- Separates one side of a motor coil from the stator's steel and from the neighbouring coil, which may belong to another phase.
- The slot half, measured from the motor's axis along the tooth: shoe at 15.7 mm, yoke at 26 mm. The tooth's flank is 2.3 mm from its middle. The open side lies on a line 15° from the tooth's middle, shared with the next coil.
- The steel is 75 mm long. Plastic caps 1.5 mm thick sit on both its ends; the end turns begin beyond them.
- Wire 0.6 mm, wound with the liner in place. Every tenth of a millimetre costs copper.
- Bus voltage up to 680 V. Winding up to about 115 °C, potted in epoxy afterwards.
- 192,000 a year.

Steel on three sides and another phase on the fourth means the coil side needs wrapping right round. A flat blank of 0.2 mm PET film, cut on a steel-rule die and creased four times over a hot form, does that with little loss of copper room. PET is good to about 130 °C, so 115 °C leaves a modest margin.

The film covers yoke, tooth and shoe, then closes with two flaps. The long one spans the open side; the short one lies under it at the yoke end and laps by 3 mm. Both stay open for winding and are closed over the wire.

The liner is 77.4 mm long, so it laps 1.2 mm over each cap and leaves no bare steel at the joint. The long flap runs on to 81.6 mm and stands 1.8 mm between neighbouring end turns.

The part in FreeCAD (millimetres):

```python
"""Slot liner."""

import math
import FreeCAD as App
import Part
from FreeCAD import Vector

STACK_AT = 28.5
STACK_L, STACKS = 25, 3
BOND = 0.02  # film of resin or grease
TEETH = 12
TOOTH_W = 4.6
SHOE_BACK = 15.7
YOKE_AT = 26
SLOT_R = 0.4
LINER_T, LINER_LAP = 0.2, 1.2  # the liner laps over both insulators
FLAP_GAP, FLAP_LAP, FLAP_OVER = 0.05, 3, 1.8  # its long flap laps over its short one, and stands on between the end turns
BASE_T = 1.5
CORE_L = STACKS * STACK_L
STACK_END = STACK_AT + CORE_L
HALF_PITCH = 180 / TEETH
FILM = LINER_T / math.cos(math.radians(HALF_PITCH))  # a flap's thickness, seen across its tooth
LAP_GAP = FLAP_GAP + 2 * (FILM + BOND)
SADDLE_R = TOOTH_W / 2 + LINER_T
COIL_FROM, COIL_TO = SHOE_BACK + LINER_T, YOKE_AT - LINER_T
LAP_AT = COIL_TO - FLAP_LAP
WOUND_AT, WOUND_END = STACK_AT - BASE_T, STACK_END + BASE_T
WOUND_L = WOUND_END - WOUND_AT
LINER_L, FLAP_L = CORE_L + 2 * LINER_LAP, WOUND_L + 2 * FLAP_OVER


def tan(degrees):
    return math.tan(math.radians(degrees))


def slot_edge(x, gap):
    """How far from a tooth's middle its half of the slot ends, gap short of the next segment."""
    return x * tan(HALF_PITCH) - gap


def on_slot_edge(x, gap):
    return (x, slot_edge(x, gap))


FLAP_FROM = COIL_FROM + 2 * SLOT_R


def prism(points, length):
    """A straight bar along z, its middle at z = 0."""
    corners = [Vector(x, y, -length / 2) for x, y in points]
    return Part.Face(Part.makePolygon(corners + corners[:1])).extrude(Vector(0, 0, length))


def liner_body():
    """Round one side of a coil: short flap, yoke, tooth, shoe, long flap."""
    outer = [on_slot_edge(YOKE_AT, LAP_GAP - BOND - FILM), (YOKE_AT, TOOTH_W / 2), (SHOE_BACK, TOOTH_W / 2), on_slot_edge(SHOE_BACK, FLAP_GAP)]
    inner = [on_slot_edge(COIL_FROM, FLAP_GAP + FILM), (COIL_FROM, SADDLE_R), (COIL_TO, SADDLE_R), on_slot_edge(COIL_TO, LAP_GAP - BOND)]
    points = [on_slot_edge(LAP_AT, LAP_GAP - BOND - FILM), *outer, on_slot_edge(COIL_TO, FLAP_GAP), on_slot_edge(COIL_TO, FLAP_GAP + FILM), *inner, on_slot_edge(LAP_AT, LAP_GAP - BOND)]
    body = prism(points, LINER_L)
    for folds, radius in ((inner, SLOT_R - LINER_T), (outer, SLOT_R)):
        edges = [e for e in body.Edges if any(e.CenterOfMass.distanceToPoint(Vector(x, y, 0)) < 1e-3 for x, y in folds)]
        body = body.makeFillet(radius, edges)
    return body


def flap_body():
    """The part of the long flap that stands on between the end turns."""
    points = [on_slot_edge(FLAP_FROM, FLAP_GAP + FILM), on_slot_edge(COIL_TO, FLAP_GAP + FILM), on_slot_edge(COIL_TO, FLAP_GAP), on_slot_edge(FLAP_FROM, FLAP_GAP)]
    return prism(points, FLAP_L)


liner = liner_body().fuse(flap_body()).removeSplitter()

result = liner
Part.show(result)
```
